- Links shoulder and elbow of a toy robot's hand-posed arm; the same piece serves left and right, 400,000 a year.
- Datum: the shoulder pin's axis, along y. The arm hangs toward -z, and +x is outward.
- Shoulder: a ball of 4.4 mm radius with a slot 2.7 mm wide, whose floor is a flat 2.6 mm inward of the pin. Pin 2 mm.
- It swings outward from 0 to 80 degrees and must stop at both ends.
- Elbow axis: along x, at x = 1.7, z = -9.2. The forearm's tongue is 2.6 mm thick, reaches 2.79 mm round the axis, and needs a flat above it to stop on.
- Elbow peg: 2 mm, 5.9 mm long, with a head 2.6 × 0.5 mm, and knurled where it is pressed in; it must not turn in this piece.
- An O-ring, 2 mm bore and 0.8 mm cord, supplies the hinge's friction, about 4 mN m. The slot's edge must not catch it.
- Children bend it by hand and force it against its stops.

Two crossed axes within 9.2 mm leave no room for separate stops or springs, so the piece's own faces do that work. ABS moulding forms them all at once.

At the shoulder is an eye 2.5 mm thick. Two flats meet the slot's floor at 0 and 80 degrees with their outer ends; a round of 2.5 mm radius between them lets it turn. The O-ring lies in a pocket 0.9 mm deep, just under the eye's face, where the slot can't catch it. The pocket squeezes the cord by 0.15 mm on the pin.

The block below starts 4.55 mm from the pin, so it clears the ball. It ends in a fork with a 2.8 mm gap, whose roof lies 2.9 mm above the elbow axis as the forearm's stop.

Each cheek is 1.2 mm thick, and a 0.7 mm disc thickens it to 1.9 mm round the peg. The peg's hole is 0.02 mm tight even before the knurl, sunk for the head, and blind with 0.5 mm left under the outer disc.

Both joints need room to turn past their stops. With the eye's round at 2.59 mm and the roof at 2.8 mm, each would pass with 0.01 mm to spare. The pins' play adds 0.05 mm, but moulding scatter of 0.05 mm on each of two pieces can use up 0.1 mm and make them bind. At 2.5 and 2.9 mm the gaps are 0.1 mm at the slot's floor and 0.11 mm under the roof, before the play is counted. The eye's flats lean by 1.5 degrees to run into the smaller round, so their outer ends still stop the arm at 0 and 80 degrees; the elbow stops about 2.5 degrees late.

The part in build123d (millimetres):

```python
"""Upper arm."""

import math
from build123d import *

FRONT, REAR = -1, 1
RIGHT = -1
CEMENT = 0.05
PLAY = 0.1  # on each side of the forearm's tongue, past the peg's end, and between the eye's round and the slot's floor; across, on the shoulder pin; the fork's roof lies twice so far beyond ELBOW_R
KNURLED, SQUEEZE = 0.02, 0.15  # interference over a shaft before it is knurled, and of a rubber seat
LEAD, BORE_LEAD = 0.3, 0.2  # lead-ins: their length, and how much a small bore opens a side
KNUCKLE_R = 4.4
SLOT_FLOOR = 2.6
PIN_CORD, POCKET_DEPTH = 0.8, 0.9  # in hinge and elbow an O-ring is pressed into the eye, under its face, and grips the pin with about 4 mN m
ARM_EYE_T = 2.5
ARM_PIN_D = 2
UPPER_L, UPPER_W, UPPER_OFFSET, ELBOW_R, TONGUE_T = 9.2, 5.2, 1.7, 2.7, 2.6
ELBOW_DISC_D, ELBOW_DISC_T = 4.4, 0.7
ELBOW_W = UPPER_W + 2 * ELBOW_DISC_T
PEG_L, PEG_HEAD, PEG_SUNK = 5.9, (2.6, 0.5), 0.1  # the elbow's steel peg goes in from the inner disc
HINGE_RANGE = 80


def along_x(hand, x, z):
    """The place of a round piece at hand * x: its z points along x, away from x = 0, and its x up."""
    return Plane((hand * x, 0, z), x_dir=(0, 0, 1), z_dir=(hand, 0, 0)).location


def along_y(x, y, z, way=REAR):
    """The place of a piece whose z points to the rear or the front, and whose y points up."""
    return Plane((x, y, z), x_dir=(-way, 0, 0), z_dir=(0, way, 0)).location


def rod_x(x0, x1, z, d):
    return Solid.make_cylinder(d / 2, abs(x1 - x0), Plane((min(x0, x1), 0, z), x_dir=(0, 0, 1), z_dir=(1, 0, 0)))


def turned(points, place=Location()):
    """A round body from its outline, (radius, height), closed along the axis."""
    with BuildPart() as body:
        with BuildSketch(Plane.XZ):
            with BuildLine():
                Polyline(*[(0, points[0][1])] * bool(points[0][0]), *points, *[(0, points[-1][1])] * bool(points[-1][0]), close=True)
            make_face()
        revolve(axis=Axis.Z)
    return place * body.part


PEG_PLACE = along_x(RIGHT, ELBOW_W / 2 - UPPER_OFFSET - PEG_SUNK, -UPPER_L)  # the top of the peg's head, in the upper arm
HINGE_POCKET = along_y(0, -ARM_EYE_T / 2, 0, FRONT)


def ring_bore(length, place):
    """The bore of an eye, down from the face that has the O-ring's pocket."""
    r, pocket = (ARM_PIN_D + PLAY) / 2, ARM_PIN_D / 2 + PIN_CORD - SQUEEZE
    return turned([(r + BORE_LEAD, -length), (r, LEAD - length), (r, -POCKET_DEPTH), (pocket, -POCKET_DEPTH), (pocket, -LEAD), (pocket + BORE_LEAD, 0)], place)


def elbow_hole(reach=1.0):
    """Counterbore, lead-in and shank for the peg; it is blind under the outer disc."""
    r, seat, depth = (ARM_PIN_D - KNURLED) / 2, PEG_HEAD[0] / 2 + CEMENT, PEG_HEAD[1]
    return turned([(r, -PEG_L - PLAY), (r, -depth - LEAD), (r + BORE_LEAD / 2, -depth), (seat, -depth), (seat, reach)], PEG_PLACE)


small, large, top = SLOT_FLOOR - PLAY, KNUCKLE_R - 0.1, 180 - HINGE_RANGE
corner = math.degrees(math.acos((SLOT_FLOOR - 0.01) / large))  # the flats' outer ends lie just off the slot's floor
lean = math.degrees(math.acos(small / large)) - corner  # of the flats, which run smoothly into the round
polar = lambda r, a: (r * math.cos(math.radians(a)), r * math.sin(math.radians(a)))
with BuildPart() as arm:
    with BuildSketch(Plane.XZ):  # the eye: the outer ends of its two flats meet the slot's floor at the ends of the range
        with BuildLine():
            Line(polar(large, 180 + corner), polar(small, 180 - lean))
            ThreePointArc(polar(small, 180 - lean), polar(small, 90 + top / 2), polar(small, top + lean))
            Line(polar(small, top + lean), polar(large, top - corner))
            ThreePointArc(polar(large, top - corner), polar(large, -45), polar(large, 180 + corner))
        make_face()
        with Locations((UPPER_OFFSET, -KNUCKLE_R + 0.5)):
            Rectangle(UPPER_W - 0.1, 3.6)
    extrude(amount=ARM_EYE_T / 2, both=True)
    chamfer(arm.edges().filter_by(lambda e: abs(e.center().Y) > ARM_EYE_T / 4), LEAD)
    add(ring_bore(ARM_EYE_T, HINGE_POCKET), mode=Mode.SUBTRACT)
    with BuildPart() as block:
        with BuildSketch(Plane.YZ.offset(UPPER_OFFSET)):
            with Locations((0, -(KNUCKLE_R + 0.15 + UPPER_L) / 2)):
                Rectangle(2 * ELBOW_R - 0.3, UPPER_L - KNUCKLE_R - 0.15)
            with Locations((0, -UPPER_L)):
                Circle(ELBOW_R)
        extrude(amount=UPPER_W / 2, both=True)
        fillet(block.edges().filter_by(Axis.X, reverse=True).filter_by(lambda e: e.center().Z < -KNUCKLE_R - 0.5), 0.3)
    with BuildPart() as discs:
        add(rod_x(UPPER_OFFSET - ELBOW_W / 2, UPPER_OFFSET + ELBOW_W / 2, -UPPER_L, ELBOW_DISC_D))
        fillet(discs.edges().filter_by(GeomType.CIRCLE), 0.3)
    with Locations((UPPER_OFFSET, 0, -UPPER_L)):  # the elbow's fork
        Box(TONGUE_T + 2 * PLAY, 4 * ELBOW_R, 2 * (ELBOW_R + 2 * PLAY), mode=Mode.SUBTRACT)
    add(elbow_hole(), mode=Mode.SUBTRACT)

result = arm.part
```
